- The yoke joins a robot's sole plate to its ankle and takes the push of two ankle rods.
- Datum: the foot's roll axis, which runs forward, under the pitch axis. The pitch axis is 17.5 mm higher.
- Ankle cross: a block 22 mm long and 20 wide, reaching 9.5 below the datum, on an 8 mm roll pin. It rolls 15 degrees each way.
- Pin bushes: 10 mm outside, 7.5 long, with 1 mm flanges toward the cross.
- The shin's lugs, of 11.5 mm radius about the pitch axis, stand beside the cross.
- Rod balls: 29.5 behind, 22.7 up, 28.5 to each side. Their M5 studs are 10 long and seat 7.5 from the ball's centre.
- Sole plate: top face 22 below. M4 screws stand 8.1 above it at (-27, ±12), (-3, 0) and (16.5, ±16.5), forward and across.
- Loads: 50 N m in pitch; 830 N a rod in mid-range, perhaps 1.5 kN at the ends.
- 8,000 a year.

Seen from the side, every feature but the holes is one constant outline. So I saw the yoke from a 6061-T6 extrusion of that outline, then ream and tap it in a jig. The width is 42 mm, which puts both side faces on the ball studs' seats.

Two uprights stand 24.5 mm apart: the cross, two bush flanges and 0.25 mm of play at each end. One reamed 10 mm bore runs through both, so the bushes line up. The rear upright rises to 29 mm and leaves over 6 mm from the studs' axis to its edges.

The floor is 8 mm thick. Even without the sole plate's help, 50 N m on 38 x 8²/6 = 405 mm³, beside the middle screw hole, gives 123 MPa, about half of the alloy's yield. A toe runs forward to 40 mm and backs the sole plate where it bends most.

The part in build123d (millimetres):

```python
"""Foot yoke. X runs forward and Y up from the roll axis; Z runs to the right from the left side face, so that axis lies at z = 21."""

import math
from collections import namedtuple
from build123d import *

X, Y, Z = Vector(1, 0, 0), Vector(0, 1, 0), Vector(0, 0, 1)
ANKLE_DROP = 17.5
SOLE_DROP = 35


def spot(at, z=Z, x=None):
    """A place with its Z along z."""
    return Plane(at, x_dir=x, z_dir=z).location


PITCH = {2: 0.4, 2.5: 0.45, 3: 0.5, 4: 0.7, 5: 0.8, 6: 1}
POINT = 0.18  # a 140 degree drill's point, in diameters
Cut = namedtuple("Cut", "kind at along d depth")


def cut(kind, at, along, d, depth=0):
    return Cut(kind, Vector(at), Vector(along).normalized(), d, depth)


def core_size(d):
    return round(d - PITCH[d], 2)


def spun(profile, place=Location()):
    """The solid of a profile (r, z) about the Z of a place."""
    outline = Wire.make_polygon([(r, 0, z) for r, z in profile])
    return Solid.revolve(Face(outline), 360, Axis.Z).moved(place)


def tool_shape(c):
    """What a machined feature takes away."""
    r, deep = c.d / 2, c.depth
    if c.kind == "sink":
        profile = [(0, -1.5), (r + 1.5, -1.5), (0, r)]
    elif c.kind == "tap":
        core, end = core_size(c.d) / 2, deep + 2.5 * PITCH[c.d]
        profile = [(0, 0), (r, 0), (r, deep), (core, deep), (core, end), (0, end + 2 * core * POINT)]
    else:
        profile = [(0, 0), (r, 0), (r, deep), (0, deep + (c.d * POINT if c.kind in ("drill", "ream") else 0))]
    return spun(profile, spot(c.at, c.along))


def machine(cuts):
    """Takes machined features out of the part being built."""
    if cuts:
        add([tool_shape(c) for c in cuts], mode=Mode.SUBTRACT, clean=False)


def outline_edges(corners, z, inset=0):
    """The arcs and lines of a closed outline through corners (x, y, radius), anticlockwise, moved inward by inset."""
    points, edges = [Vector(c[0], c[1], z) for c in corners], []
    for before, here, after, c in zip(points[-1:] + points[:-1], points, points[1:] + points[:1], corners):
        a, b = (before - here).normalized(), (after - here).normalized()
        half, convex = math.radians(a.get_angle(b)) / 2, math.copysign(1, b.cross(a).Z)
        middle, r = (a + b).normalized(), max(c[2] - convex * inset, 0.3)
        here += middle * (convex * inset / math.sin(half))
        edges.append((here + a * (r / math.tan(half)), here + middle * (r / math.sin(half) - r), here + b * (r / math.tan(half))))
    return [e for one, other in zip(edges, edges[1:] + edges[:1]) for e in (Edge.make_three_point_arc(*one), Edge.make_line(one[2], other[0]))]


def rounded_outline(corners, z, inset=0):
    return Wire(outline_edges(corners, z, inset))


BUSH = (10, 15, 1, 7.5)
CRANK, BALL_OUT = 30, 28.5  # the foot's lever is as long as the crank
LEVER_RISE = 10
HEEL_BALL = (-X * CRANK).rotate(Axis.Y, LEVER_RISE)  # from the pitch axis; here alone Z is up
CRANK_THICK = 5
BALL_STAND = 7.5
STUD, STUDS = 5, {"Crank ball stud": CRANK_THICK, "Heel ball stud": 10}  # thread, and its length
PAD_THICK, PAD_PLATE, SOLE_THICK = 4, 1, 8  # of the rubber pads under the foot, their backing plates and the sole plate
SOLE_AT = PAD_THICK + PAD_PLATE - SOLE_DROP
CROSS_LENGTH = 22
YOKE_GAP = CROSS_LENGTH / 2 + BUSH[2] + 0.25
YOKE_HALF = BALL_OUT - BALL_STAND
YOKE_REAR, YOKE_TOP, YOKE_TOE, YOKE_FLOOR, YOKE_BASE = -36, 29, 40, -14, SOLE_AT + SOLE_THICK  # its toe backs the sole plate
YOKE = [(YOKE_REAR, YOKE_BASE, 0.5), (YOKE_TOE, YOKE_BASE, 0.5), (YOKE_TOE, YOKE_BASE + 3, 1), (YOKE_GAP + 9, YOKE_BASE + 12, 4), (YOKE_GAP + 9, 8, 3), (YOKE_GAP, 8, 1), (YOKE_GAP, YOKE_FLOOR, 3), (-YOKE_GAP, YOKE_FLOOR, 3),
        (-YOKE_GAP, 8, 1), (-21, 9.5, 2), (-23, YOKE_TOP, 6), (YOKE_REAR, YOKE_TOP, 6)]
YOKE_SCREWS = ((-27, 12), (-27, -12), (-3, 0), (16.5, 16.5), (16.5, -16.5))
YOKE_CUTS = [cut("ream", (YOKE_GAP + 9.5, 0, YOKE_HALF), -X, BUSH[0], YOKE_GAP + 11 - YOKE_REAR), *(cut("tap", (HEEL_BALL.X, ANKLE_DROP + HEEL_BALL.Z, z), way, STUD, STUDS["Heel ball stud"] + 1) for z, way in ((0, Z), (2 * YOKE_HALF, -Z))),
             *(cut("tap", (x, YOKE_BASE, YOKE_HALF + y), Y, 4, 8.7) for x, y in YOKE_SCREWS)]
outline = YOKE
thick = 2 * YOKE_HALF
holes = ()
cuts = YOKE_CUTS

with BuildPart() as piece:
    with BuildSketch():
        add(Face(rounded_outline(outline, 0)))
        for x, y, d in holes:
            with Locations((x, y)):
                Circle(d / 2, mode=Mode.SUBTRACT)
    extrude(amount=thick, dir=Z)
    machine(cuts)

result = piece.part
```
